- The bar that holds two rubber blades and gathers air and water between them for a suction hose.
- Datum: the floor, and the centre of an 820 mm arc on which the rear blade lies. Angles are from the middle.
- Blades: 48 mm high, reaching 37° to each side. Bands 24 mm high clamp them, centred 36 mm up.
- Rear fixings, 6 mm: pins at ±8.5, 18 and 26.5°, screws at ±31.5°.
- The front blade lies on a 1,030 mm arc, 40 mm ahead in the middle. Its M6 screws are at ±3.4, 10, 16.6 and 23.2°, measured about that arc's own centre.
- Hose: 38 mm inside, at radius 800, gripping 28 mm from a height of 84 mm.
- Mount: two M8 threads at radius 800, ±6.5°, on faces 75 mm up.
- Tip rollers: 76 mm across, M8 threads at radius 800, ±34.5°, on faces 60 mm up.
- Load: 300 N at a roller. Water, grit, detergent. 600 a year.

The two arcs make a crescent, 40 mm wide in the middle and under 5 mm at the ends. The slit narrows away from the hose, which keeps air speed up at the tips. Such a shape, with bosses at three heights, suits a casting. At 600 a year I choose sand-cast A356.

The bar runs from 22 to 48 mm above the floor and parts at its top, with 1° of draft. A duct 22 mm wide and 8 mm deep leads air along the underside, 12° to each side, to a 30 mm bore in the spigot.

Towards the tips the crescent gets too thin to carry a roller. Horns on top take over from 28° outward; they hold the rollers and roof the slit. Just inside them the section is about 17 × 26 mm, and 300 N gives about 25 MPa.

Only bosses and gate are milled. Blade holes are drilled in jigs; in the thin ends they go right through.

The model, in CadQuery:

```python
"""Squeegee body."""

import math
import cadquery as cq

SIDES = (-1, 1)


def sin(a):
    return math.sin(math.radians(a))


def cos(a):
    return math.cos(math.radians(a))


def tan(a):
    return math.tan(math.radians(a))


DRAFT = 1
PIVOT_THREAD = 8
ARC_R = 800
BAR_W = 40
BAR_Z = (22, 48)
BAR_ARC = 35
BLADE_ARC = 37
TIP_ARC = 34.5
FRONT_R = 1030  # the front blade's flatter arc closes on the rear blade at the tips
BAND_Z = 36
HORN_Z, PAD_Z = 56, 60
FRONT_ARCS, PIN_ARCS, END_ARC = (3.4, 10, 16.6, 23.2), (8.5, 18, 26.5), 31.5  # screws of the front band; pins and screw of a rear band
DUCT = (22, 8)
DUCT_ARC = 12
SPIGOT = (38, 30, 84)
KNOB_ARC = 6.5
CARRIER_Z = 75
TAP_DRILL = {6: 5, 8: 6.8}


def outline(*corners):
    """A face through corners (u, v) or (u, v, radius)."""
    wire = cq.Wire.makePolygon([cq.Vector(c[0], c[1], 0) for c in corners], close=True)
    shape = cq.Sketch().face(wire)
    for c in corners:
        if len(c) > 2:
            corner = cq.selectors.NearestToPointSelector((c[0], c[1], 0))
            shape = shape.vertices(corner).fillet(c[2]).reset()
    return shape


def holes(part, places, d, depth):
    """Holes from each place down its z axis."""
    for place in places:
        part = part.cut(cq.Workplane(place).circle(d / 2).extrude(-depth))
    return part


def tapped(part, places, d, depth):
    """Blind threads, with the drilled hole and its point under them."""
    r, floor = TAP_DRILL[d] / 2, depth + d / 2
    hole = (
        cq.Workplane("XZ")
        .polyline([(0, 1), (0, -floor - r / tan(59)), (r, -floor), (r, -depth), (d / 2, -depth), (d / 2, 1)])
        .close()
        .revolve(360, (0, 0), (0, 1))
    )
    for place in places:
        part = part.cut(hole.val().moved(place.location))
    return part


def off_middle(r, a):
    """The point at r, a degrees from the middle."""
    return r * sin(a), r * cos(a)


BAR_R = (ARC_R - BAR_W / 2, ARC_R + BAR_W / 2)  # in the middle
FRONT_Y = BAR_R[0] - FRONT_R  # the front arc's centre, from the rear arc's
KNOBS_AT, TIPS_AT = ([off_middle(ARC_R, s * a) for s in SIDES] for a in (KNOB_ARC, TIP_ARC))


def front_arc(a):
    """The angle on the front arc that faces a on the rear one."""
    x, y = off_middle(BAR_R[1], a)
    return math.degrees(math.atan2(x, y - FRONT_Y))


def on_arc(r, a, side, centre_y=0):
    """A place at the bands' height, a degrees from the middle; it faces forward (-1) or rearward (1)."""
    x, y = off_middle(r, a)
    return cq.Plane(
        origin=(x, y + centre_y, BAND_Z),
        xDir=(-side * cos(a), side * sin(a), 0),
        normal=(side * sin(a), side * cos(a), 0),
    )


def squeegee_duct():
    """The channel that leads the air along the bar to the spigot."""
    wide, deep = DUCT
    foot, roof = BAR_Z[0], BAR_Z[0] + deep
    section = outline(
        (ARC_R + wide / 2, foot),
        (ARC_R + wide / 2 - 2, roof, 3),
        (ARC_R - wide / 2 + 2, roof, 3),
        (ARC_R - wide / 2, foot),
    )
    duct = (
        cq.Workplane("YZ")
        .placeSketch(section)
        .revolve(2 * DUCT_ARC, (0, 0), (0, 1))
        .rotate((0, 0, 0), (0, 0, 1), -DUCT_ARC)
    )
    end = (
        cq.Workplane("XZ")
        .placeSketch(outline((0, foot), (wide / 2, foot), (wide / 2 - 2, roof, 3), (0, roof)))
        .revolve(360, (0, 0), (0, 1))
    )
    for s in SIDES:
        duct = duct.union(end.translate((*off_middle(ARC_R, s * DUCT_ARC), 0)))
    return duct


def squeegee_casting():
    """A crescent that parts at its top."""
    top, rear = BAR_Z[1], BAR_R[1]
    rear_x, rear_y = off_middle(rear, BAR_ARC)
    front_x, front_y = off_middle(FRONT_R, front_arc(BAR_ARC))
    front_y += FRONT_Y
    casting = (
        cq.Workplane("XY", origin=(0, 0, top))
        .moveTo(-front_x, front_y)
        .threePointArc((0, BAR_R[0]), (front_x, front_y))
        .lineTo(rear_x, rear_y)
        .threePointArc((0, rear), (-rear_x, rear_y))
        .close()
        .extrude(BAR_Z[0] - top, taper=DRAFT)
    )

    # the horns carry the rollers, and roof the slit between the blades' tips
    corners = (
        (ARC_R + 6, 28, 4),
        (ARC_R - 17, TIP_ARC - 1.3, 14),
        (ARC_R - 17, TIP_ARC + 1.3, 14),
        (rear + 2, BLADE_ARC - 0.4, 4),
        (rear + 2, 28, 4),
    )
    horn = (
        cq.Workplane("XY", origin=(0, 0, top))
        .placeSketch(outline(*[(*off_middle(r, a), corner) for r, a, corner in corners]))
        .extrude(HORN_Z - top, taper=2)
    )
    casting = casting.union(horn).union(horn.mirror("YZ"))

    for points, d, foot, head in (
        (KNOBS_AT, 26, top, CARRIER_Z),
        (TIPS_AT, 26, HORN_Z, PAD_Z),
        ([(0, ARC_R)], SPIGOT[0], top, SPIGOT[2]),
    ):  # knobs, rollers, hose
        for x, y in points:
            casting = casting.union(
                cq.Solid.makeCone(d / 2 + (head - foot) * tan(DRAFT), d / 2, head - foot, cq.Vector(x, y, foot))
            )

    casting = (
        casting.edges("%CIRCLE")
        .filter(lambda e: abs(e.Center().z - top) < 0.01 and 13 < e.radius() < 13.9)
        .fillet(3)
    )
    return casting.cut(squeegee_duct())


FRONT_HOLES = [on_arc(FRONT_R, s * a, -1, FRONT_Y) for a in FRONT_ARCS for s in SIDES]
END_HOLES = [*FRONT_HOLES[-2:], *[on_arc(BAR_R[1], s * END_ARC, 1) for s in SIDES]]  # they go through the thin ends
PIN_HOLES = [on_arc(BAR_R[1], s * a, 1) for s in SIDES for a in PIN_ARCS]

body = squeegee_casting()
body = holes(body, [cq.Plane(origin=(0, ARC_R, SPIGOT[2]))], SPIGOT[1], SPIGOT[2] - BAR_Z[0])
body = tapped(body, [cq.Plane(origin=(x, y, CARRIER_Z)) for x, y in KNOBS_AT], 8, 16)
body = holes(body, [cq.Plane(origin=(x, y, PAD_Z)) for x, y in TIPS_AT], PIVOT_THREAD, PAD_Z - BAR_Z[1])
body = tapped(body, FRONT_HOLES[:-2], 6, 13)
body = holes(body, END_HOLES, 6, 16)
body = holes(body, PIN_HOLES, 6, 14)

result = body
```
